Design a guide that keeps electric wire on its line as rollers push it across a feed table. Each machine has three, so 360 are needed a year.

Heights are from the table's top face.

- The table is 12 mm thick, with a reamed 6 mm through hole for each guide.
- The wire runs horizontally at 20 mm, straight over the hole's axis. It measures up to 2.8 mm and slides at 1.5 m/s.
- At one place the guide is also the pivot of a hand-turned cam. The cam has a 10 mm bore, lies between 0.2 and 10.0 mm, swings 80° and pushes sideways with up to 110 N. It must not lift off. It is laid in place before the guide goes in.
- There, 36 mm feed rollers flank the wire in pairs, 30 mm before and behind the guide's axis and 18.4 mm to each side.
- All three guides should be the same piece. Dry indoor use.

One turned piece serves as eye and pivot. Its 6.025 mm shank is pressed 8 mm into the table, and the shoulder above it sets the height.

The stem is 9.95 mm, which gives the cam 0.05 mm of play. It is 10.2 mm long, so the cam turns freely under a 12 mm head that keeps it from lifting. The head clears each roller by 11 mm. At the shank, 110 N acting 5.1 mm up gives 26 MPa.

The eye is a 3.2 mm cross hole at 20 mm height, 0.4 mm larger than the thickest wire. It is drilled in a jig, and must be lined up with the wire when the guide is pressed in. Sharp mouths would scrape the insulation of wire that slides through at 1.5 m/s, so both have a 0.5 mm radius, polished before plating.

C45 turns cleanly and carries the cam; nickel plating protects it from rust. The head ends at 26 mm, well above the eye.

CAD program (FreeCAD, mm):

```python
"""Wire guide. Pressed into the table with its eye on the wire line."""

import FreeCAD as App
import Part
from FreeCAD import Vector

PLAY = 0.05
DRIVEN = 0.025

TABLE_Z = (-32, -20)
LEVER_Z = (TABLE_Z[1] + 0.2, -10)
GUIDE_STEM = 10
WIRE_BORE = 3.2
MOUTH_ROUND = 0.5  # at both ends of the eye, polished before plating
GUIDE_SHANK = 6

shank_radius = (GUIDE_SHANK + DRIVEN) / 2
stem_radius = (GUIDE_STEM - PLAY) / 2
head_radius = 12 / 2
bottom = -8
shoulder = LEVER_Z[1] + 0.2 - TABLE_Z[1]
top = 6 - TABLE_Z[1]
edge = 0.5

profile = Part.makePolygon([
    Vector(0, 0, bottom),
    Vector(shank_radius - edge, 0, bottom),
    Vector(shank_radius, 0, bottom + edge),
    Vector(shank_radius, 0, 0),
    Vector(stem_radius, 0, 0),
    Vector(stem_radius, 0, shoulder),
    Vector(head_radius, 0, shoulder),
    Vector(head_radius, 0, top - edge),
    Vector(head_radius - edge, 0, top),
    Vector(0, 0, top),
    Vector(0, 0, bottom),
])
guide = Part.Face(profile).revolve(Vector(0, 0, 0), Vector(0, 0, 1), 360)

eye = Part.makeCylinder(WIRE_BORE / 2, 14, Vector(0, -7, -TABLE_Z[1]), Vector(0, 1, 0))

guide = guide.cut(eye)

# Only the eye's mouths lie off the middle plane
mouths = [e for e in guide.Edges if abs(e.CenterOfMass.y) > head_radius / 2]
result = guide.makeFillet(MOUTH_ROUND, mouths)
Part.show(result)
```
